The front of a drone's 40 L spray tank rests on a load cell that weighs the liquid.
- Tank: blown HDPE, 2.5 mm wall, with a flat shoulder 12 mm above the cell's mounting face. The foot becomes a permanent part of it, without leaks.
- Cell: a round button 16 mm across, top at 9.5 mm; a base plate 44 × 18 mm, top at 4 mm; two screw heads at 17 mm either side of the middle, 5.7 mm across and standing up to 5.7 mm.
- The foot keeps the tank from wandering off the button, but mustn't touch anything else on the cell or the reading is wrong.
- The tank is lowered in from above, unseen.
- Up to 220 N down.
- Pesticide and fertiliser. One per drone, 30,000 a year.

Screws through the tank wall would leak, so the foot is welded on. That settles the material: HDPE, the same as the tank.

It is a plate with a cup under it. The plate fills the 2.5 mm between shoulder and button. It measures 56 × 28 mm, but is as soft as the tank wall, so it spreads 220 N only to a circle of about 21 mm: 0.6 MPa, where the button alone would press with 1.1 MPa. Its greater help is that it doubles the wall to 5 mm, which cuts the bending stress over the button to about a quarter. For that it must be welded over its whole face.

The cup is 17.6 mm inside, leaving 0.8 mm round the button. The tank can grow or shift a little without pushing the cell sideways, yet can't leave it. The cup's mouth is flared to 19.6 mm, so the foot finds the button when the tank comes down blind within 1.8 mm of its place. Further off, the rim lands on the button and the tank stands 4.9 mm too high, until it is nudged and drops. Its rim ends at 4.6 mm, 0.6 mm clear of the base plate, and its outside stays about 2 mm from the screw heads. A simple open-and-shut mould makes it.

CAD program (FreeCAD, mm):

```python
"""Tank foot. Welded under the tank's shoulder; its cup keeps the tank on the front load cell"""

from math import radians, tan
import FreeCAD as App
import Part
from FreeCAD import Vector

Z = Vector(0, 0, 1)
DRAFT = 1
CELL_H = 12
CELL_BUTTON, FOOT_T = 16, 2.5  # the tank's feet sit over the cells' buttons


def oblong(w, h, r, z):
    """A wire round a w x h rectangle at height z, its corners rounded by r."""
    x, y = w / 2 - r, h / 2 - r
    centres = [(x, y), (-x, y), (-x, -y), (x, -y)]
    arcs = [Part.makeCircle(r, Vector(cx, cy, z), Z, 90 * k, 90 * (k + 1)) for k, (cx, cy) in enumerate(centres)]
    edges = []
    for arc, following in zip(arcs, [*arcs[1:], arcs[0]]):
        start, end = arc.valueAt(arc.LastParameter), following.valueAt(following.FirstParameter)
        edges += [arc, Part.makeLine(start, end)]
    return Part.Wire(edges)


def profile(points):
    """A face (r, z) to revolve about z."""
    corners = [Vector(r, 0, z) for r, z in points]
    return Part.Face(Part.makePolygon([*corners, corners[0]]))


def foot_cup():
    r, floor = CELL_BUTTON / 2 + 0.8, CELL_H - FOOT_T
    return [(r, floor), (r + 0.1, 5.6), (r + 1, 4.6), (r + 3.2, 4.6), (r + 3.4, floor)]


# the pad narrows downwards by the draft
inset = FOOT_T * tan(radians(DRAFT))
pad = Part.makeLoft([
    oblong(56, 28, 6, CELL_H),
    oblong(56 - 2 * inset, 28 - 2 * inset, 6 - inset, CELL_H - FOOT_T),
], True, True)
cup = profile(foot_cup()).revolve(Vector(0, 0, 0), Z, 360)

result = pad.fuse(cup).removeSplitter()
Part.show(result)
```
